Design the spring that touches the plug for pins 1, 3, 5 and 7 of an RJ45 socket. Four go in each, so 4,000,000 a year.

Take y rearward from the socket's front face and z up from its middle, in mm. The plug's blade meets the spring near y 7 and pushes it down until its top lies between z -1.79 and -2.05. The plug's nose reaches y 10.9. At least 1 N must remain there after 750 matings.

The tip sits in a slot at least 0.54 wide, which starts at y 2.1. A fixed bar above it, y 1.5 to 2.7, has its underside at z -3.45 and holds the tip down. The root is pressed into a support, y 14 to 14.75, in a slot 1.45 × 0.3 at z 3.4. Behind that a 0.7 slot leads to a 0.7 hole in a board, y 15.1 to 16.3, for soldering.

Equal springs stand 2.04 to each side. Between them, at 1.02, others run level near z -1.45 and drop near y 12.6. Current is 1.5 A.

It must stay springy, carry 1.5 A and resist wear, so it is beryllium copper C17200, 0.3 thick, stamped and formed half hard in a progressive die, then age hardened and gold plated. Hardened, it bears over 1,000 MPa, where phosphor bronze C5210 in spring temper yields at 700 to 800. Beryllium dust is toxic, so the springs are never ground or sanded.

The top of the arch stands at z -1.0, so a plug presses it down by 0.79 to 1.05. The tip ends at y 2.2, 0.5 under the bar, which keeps it preloaded. The program draws it held there, so the die must form it with its free tip 0.4 higher. I estimate 1.3 to 1.7 N on the plug, to be tested.

The spring is 0.45 wide where it lies in the plug's slots and where its neighbours are only 1.02 away. Behind the plug's nose it climbs away from them and can widen, from y 11 to the full 1.5 at y 14, as the bending moment grows toward the root. Equal springs still stand 0.54 apart. The 1.5 root presses into the 1.45 slot and its shoulders stop at y 14.75. A 0.45 tail goes on through the board and 0.6 beyond.

Inner bend radii are 0.9, three thicknesses, and 2 at the arch that the plug rubs on.

A spring that climbed and widened from y 9.4 would not clear the plug's nose: at y 10.9 it would stand at z 0.5 and be 0.94 wide, too high and too wide for the plug's slots. So this one first falls behind its arch, until its top is at z -1.9 under the nose. That keeps it below the blade even when the plug tilts it.

Tilted, it touches the blade near y 7.6, where it gives 0.66 mm per newton. The plug bends it 0.88 to 1.14 from its free shape, hence the 1.3 to 1.7 N. At y 11, still 0.45 wide, it bears 1.7 N × 3.4 mm / 0.00675 mm³ = 860 MPa, too much for phosphor bronze but not for the hardened beryllium copper.

The level springs between these lie in the plug's slots too. I ask their designer to keep them 0.45 wide to y 11 and to widen them no faster than this one, which then climbs past them 0.3 away. Side by side as far as the nose, the springs also add crosstalk, which the board's designer has to balance.

CAD program (CadQuery, mm):

```python
"""Long contact, drawn as the bar holds it down. Free, its tip stands 0.4 higher."""

import math

import cadquery as cq

NOSE_H = 16
SPRING_W, SPRING_T, ARCH_Y, ARCH_R, FOOT_Y = 0.45, 0.3, 6.6, 2, 3.6
SPRING_R = 0.9
SPRING_TIP = (2.2, -3.6)
ROOT_W = 1.5
TAPER_Y = (11, 14)
SHOULDER_GAP = 0.35
LONG_ROW = 3.4
LONG_ARCH = -0.86
LONG_DIP = -2.4  # keeps the spring below the plug's blade as far as the nose, at y 10.9
CLIMB_Y = (11.2, 13.2)
SHORT_ARCH = -1.45
DROP_Y = (12.6, 13.1)
BOARD_T = 1.2
BOARD_Y = 15.1
TAIL_OUT = 0.6
BOARD_BACK = BOARD_Y + BOARD_T


def spring_path(row):
    """Corners (y, z) of a spring's middle line, from tail to tip, and the inner radius at each bend.
    Behind the plug's nose the odd pins climb and the even ones drop, which turns their magnetic coupling against the plug's."""
    if row == LONG_ROW:
        back = [(CLIMB_Y[1], row), (CLIMB_Y[0], LONG_DIP), (ARCH_Y, LONG_ARCH)]
    else:
        back = [(DROP_Y[1], row), (DROP_Y[0], SHORT_ARCH), (ARCH_Y, SHORT_ARCH)]
    return [(BOARD_BACK + TAIL_OUT, row), *back, (FOOT_Y, SPRING_TIP[1]), SPRING_TIP], [SPRING_R, SPRING_R, ARCH_R, SPRING_R]


def spring_plan():
    """Corners (x, y) of a spring's right edge, from tail to tip. Toward the root it widens as its bending moment grows."""
    slim, broad, shoulder = SPRING_W / 2, ROOT_W / 2, BOARD_Y - SHOULDER_GAP
    return [(slim, BOARD_BACK + TAIL_OUT), (slim, shoulder), (broad, shoulder), (broad, TAPER_Y[1]), (slim, TAPER_Y[0]), (slim, SPRING_TIP[0])]


def rounded_path(corners, radii):
    """Line through the corners (y, z), with an arc of the given radius at each bend."""
    points = [cq.Vector(*c) for c in corners]
    path = cq.Workplane("YZ").moveTo(*corners[0])
    for before, corner, after, r in zip(points, points[1:], points[2:], radii):
        arriving = (corner - before).normalized()
        leaving = (after - corner).normalized()
        setback = r * math.tan(arriving.getAngle(leaving) / 2)
        start = corner - arriving * setback
        end = corner + leaving * setback
        path = path.lineTo(start.x, start.y).tangentArcPoint((end.x, end.y), relative=False)
    return path.lineTo(*corners[-1]).wire()


row = LONG_ROW

corners, radii = spring_path(row)
path = rounded_path(corners, [r + SPRING_T / 2 for r in radii])
plan = (
    cq.Workplane("XY")
    .polyline([(-x, y) for x, y in spring_plan()] + spring_plan()[::-1])
    .close()
    .extrude(NOSE_H, both=True)
)
contact = (
    cq.Workplane("XZ", origin=(0, corners[0][0], row))
    .rect(2 * ROOT_W, SPRING_T)
    .sweep(path)
    .intersect(plan)
)

result = contact
```
